Design the nose piece that keeps a sprung ball in the tail of a swinging arm; the ball holds the arm parked.
- The aluminium tail is 23 mm across. From its end face it has a 16 H6 bore 14 mm deep, then a 12.1 mm bore for the spring.
- The ball is 12 mm. Free, its tip must stand 16 mm beyond the tail's end face.
- A collar on the machine presses the ball in by 3 mm, and must touch nothing but the ball.
- The spring, 11.5 mm outside, pushes with 123 N when the ball is free and 158 N on the collar.
- There is no room for a screw or clip in the tail.
- A million strokes, greased, at 5 to 50 °C.
- Quantity: 1,500 a year.

The ball slides and knocks in this sleeve, so it is 42CrMo4, turned, nitrided and ground outside.

It is 26 mm long, 14 in the tail and 12 outside. The ball then stands 4 mm out of the mouth, and 1 mm still stands out when the collar has pressed it in by 3. The bore is 12.1 mm and closes on a 15° cone to 11.35 mm, which stops the ball without a sharp edge. The outer rim is chamfered by 1.5 mm to keep it away from the collar.

Only the press fit holds the sleeve against the spring. I make it 16.04 mm to h5, at least 0.021 mm tight in the H6 bore. Warming by 30 °C costs about 16 × 30 × 10⁻⁵ = 0.005 mm, so most of the grip remains. A 15.8 mm pilot, 2 mm long, starts the sleeve straight against the spring.

CAD program (CadQuery, mm):

```python
"""Detent sleeve. Its inner end is at z = 0 and z points out of the tail, whose end face is at z = 14."""

import math
import cadquery as cq

TAIL_SEAT = 14
EDGE = 0.5
BORE_EDGE = 0.3
DETENT_D, DETENT_OUT, DETENT_NOSE = 16, 12, 1.5
DETENT_TIGHT = 0.04  # this fit alone holds the sleeve against the spring, also in a warm tail
BALL_D, BALL_BORE, BALL_OUT, LIP_ANGLE, PILOT_D, PILOT_L = 12, 12.1, 4, 15, 15.8, 2
DETENT_L = TAIL_SEAT + DETENT_OUT


def tan(angle):
    return math.tan(math.radians(angle))


def turned(*corners):
    """A round piece from its corners, each a diameter and a height."""
    return (
        cq.Workplane("XZ")
        .polyline([(d / 2, z) for d, z in corners])
        .close()
        .revolve(360, (0, 0), (0, 1))
    )


MOUTH_D = BALL_D / math.cos(math.radians(LIP_ANGLE)) - (BALL_D - 2 * BALL_OUT) * tan(LIP_ANGLE)
DETENT_BORE = [(BALL_BORE, 0), (BALL_BORE, DETENT_L - (BALL_BORE - MOUTH_D) / 2 / tan(LIP_ANGLE)), (MOUTH_D, DETENT_L)]
DETENT_PILOT = [(PILOT_D - 2 * BORE_EDGE, 0), (PILOT_D, BORE_EDGE), (PILOT_D, PILOT_L)]

# a pilot starts it in the tail, and the ball seats on the cone that ends its bore
sleeve = turned(
    *DETENT_PILOT,
    (DETENT_D + DETENT_TIGHT, PILOT_L + EDGE),
    (DETENT_D + DETENT_TIGHT, DETENT_L - DETENT_NOSE),
    (DETENT_D + DETENT_TIGHT - 2 * DETENT_NOSE, DETENT_L),
    *DETENT_BORE[::-1],
)

result = sleeve
```
